This part holds a steering servo and an angle encoder over a large gear. The datum is the steering axis where it meets the top of the base plate; y points to the pinion.

- Base plate: 270 × 270 mm, with M6 threads at x ±118, y −24 and 116.
- Gear: 164 mm across, with teeth 20 mm wide, top at 35 mm. A nut 52 mm across reaches up to 43 mm, and a 30 mm stem goes on above it.
- Servo: stands upright with its shaft down, on the axis x 0, y 100. Its 62 mm flange seats at 46 mm and has a 40 mm spigot, 3 high, and four M5 threads on a 52 mm circle, at 45°.
- Encoder: sits round the stem at the same height, held by two M4 screws at x ±38, y 0.
- Load: 2.5 kN sideways at the pinion. Each gear's teeth are thinned by 0.1 mm, which gives 0.2 mm of backlash; it must survive.
- Outdoors, under a body shell that keeps the rain off. 100 a year.

The pinion must not shift against the gear, so stiffness decides. I fold one strip of 4 mm S235 into a bridge with two feet, 188 mm long in y. Its walls stand 184 mm apart inside, 10 mm clear of the gear on each side.

Under 2.5 kN the two walls, about 40 mm high, would sway some 0.03 mm if the top were rigid: 2,500 × 40³ / (12 × 210,000 × 2,006). But the top is the same 4 mm sheet, 188 mm from wall to wall, and the teeth push 19 mm below its middle. Reckoned as a frame with fixed feet, the bridge sways 0.09 mm and tilts the pinion by 0.0042 rad, which adds 19 × 0.0042 = 0.08 mm. So the pinion shifts by about 0.17 mm, nearly as much as the backlash.

The backlash still survives. The shift runs along the pitch line, so the gears keep their distance; only the tilt takes some of it, 20 × 0.0042 = 0.08 mm of the 0.2 across the teeth's width. At 3 mm the tilt would be over twice as much, and take about all of it.

The top has a 56 mm hole, because the nut reaches into the sheet's thickness, and a 40.5 mm hole for the servo's spigot. The encoder's M4 holes are tapped in the sheet; the servo's are clearance holes, as its flange is threaded. The feet have 6.6 mm holes for M6, so the fitter can shift the bridge slightly to set the mesh. Laser, brake and tap suit 100 a year, and powder coat protects it.

The model, in CadQuery:

```python
"""Servo bridge. The steering axis is x 0, y 0; z counts from the ground, and the top of the base plate lies at z 541."""

import math
import cadquery as cq

CLEAR = {3: 3.4, 4: 4.5, 5: 5.5, 6: 6.6, 8: 9, 10: 11, 12: 12.3, 16: 16.5, 22: 22.3}  # clearance holes, ISO 273; panel holes


def sin(degrees):
    return math.sin(math.radians(degrees))


def cos(degrees):
    return math.cos(math.radians(degrees))


def ring(count, diameter, start=0):
    """Points on a pitch circle."""
    return [(diameter / 2 * cos(start + 360 * k / count), diameter / 2 * sin(start + 360 * k / count)) for k in range(count)]


def corners(wide, long, x=0, y=0):
    """The four corners of a rectangle about (x, y), anticlockwise."""
    return [(x + i * wide / 2, y + j * long / 2) for i, j in ((-1, -1), (1, -1), (1, 1), (-1, 1))]


WAIST_Z = 533
HEAD_PLATE, HEAD_PLATE_T = (270, 270), 8
GEAR_MODULE = 2
GEAR_TEETH = 80
PINION_TEETH = 20
PINION_Y = GEAR_MODULE * (GEAR_TEETH + PINION_TEETH) / 2
BRIDGE_X, BRIDGE_Y, BRIDGE_Z, BRIDGE_T = 92, (-48, 140), 583, 4
BRIDGE_SCREWS, SERVO_SCREWS, ENCODER_SCREWS = corners(236, 140, 0, 46), ring(4, 52, 45), ring(2, 76)


def make_servo_bridge():
    foot, reach = WAIST_Z + HEAD_PLATE_T, HEAD_PLATE[0] / 2 - 2
    top, outside = BRIDGE_Z + BRIDGE_T, BRIDGE_X + BRIDGE_T
    section = [
        (-reach, foot), (-BRIDGE_X, foot), (-BRIDGE_X, BRIDGE_Z),
        (BRIDGE_X, BRIDGE_Z), (BRIDGE_X, foot), (reach, foot),
        (reach, foot + BRIDGE_T), (outside, foot + BRIDGE_T), (outside, top),
        (-outside, top), (-outside, foot + BRIDGE_T), (-reach, foot + BRIDGE_T),
    ]

    def is_bend(edge):
        return abs(edge.Center().x) < reach - 1

    def is_inner(edge):
        return foot + 1 < edge.Center().z < top - 1

    bridge = (
        cq.Workplane("XZ", origin=(0, BRIDGE_Y[1], 0))
        .polyline(section)
        .close()
        .extrude(BRIDGE_Y[1] - BRIDGE_Y[0])
    )
    # bends: inner radius equal to the thickness
    bridge = bridge.edges("|Y").filter(lambda e: is_bend(e) and is_inner(e)).fillet(BRIDGE_T)
    bridge = bridge.edges("|Y").filter(lambda e: is_bend(e) and not is_inner(e)).fillet(2 * BRIDGE_T)

    return (
        bridge.copyWorkplane(cq.Workplane("XY", origin=(0, 0, top)))
        .pushPoints([(0, 0)])
        .hole(56)
        .pushPoints([(0, PINION_Y)])
        .hole(40.5)
        .pushPoints([(x, PINION_Y + y) for x, y in SERVO_SCREWS])
        .hole(CLEAR[5])
        .pushPoints(ENCODER_SCREWS)
        .hole(4)  # M4
        .pushPoints(BRIDGE_SCREWS)
        .hole(CLEAR[6])
    )


result = make_servo_bridge()
```
